- Turning outer shell of a miniature brushless motor; it closes the magnetic path behind the magnets.
- Datum: the end face that meets the bell's cap, depths downward.
- The cap enters with a spigot 9.98 mm across and 2.5 mm long; the cap itself is 11 mm across.
- Twelve magnets of alternating polarity, 1.8 mm wide and 0.065 g each, sit inside with their backs at radius 4.98 mm, from 1.3 to 7.3 mm deep.
- A fixed base lies 8.9 mm deep and must not be touched.
- Speed is up to 45,900 rpm. Every gram slows the craft's response.
- Four in each craft, 2,000 a year, in outdoor air.

The magnetic path needs soft steel, and the speed needs a true, light ring. S235 tube, turned inside and out and then blackened, gives both with little waste.

The 10 mm bore leaves a thin bond line behind the magnets and round the spigot. The outside is 11 mm, flush with the cap, so the wall is 0.5 mm. Half of each magnet's 1.8 mm width sends its flux through that wall, 0.9 / 0.5 = 1.8 times as dense, which brings the steel close to saturation. A thicker wall would help the field but add weight at the largest radius, so I stay at 0.5 mm.

Strength is no concern: at full speed the magnets and the ring's own mass stress it by about 10 MPa. At 8.7 mm long it covers the magnets fully and clears the base by 0.2 mm. The end at the cap has 0.15 mm chamfers; the inner one leads the spigot in.

The model, in OpenSCAD:

```openscad
// Flux ring. Z = 0 is the end near the fixed base; the brief's datum, the end that meets the cap, is the top face at Z = 8.7.

$fn = 96;

MOTOR_D = 11;
RING_H = 8.7;
RING_BORE = 10;
EDGE = 0.15;

module ring() {
    rotate_extrude()
        polygon([
            [RING_BORE / 2, 0],
            [MOTOR_D / 2, 0],
            [MOTOR_D / 2, RING_H - EDGE],
            [MOTOR_D / 2 - EDGE, RING_H],
            [RING_BORE / 2 + EDGE, RING_H],
            [RING_BORE / 2, RING_H - EDGE]
        ]);
}

ring();
```
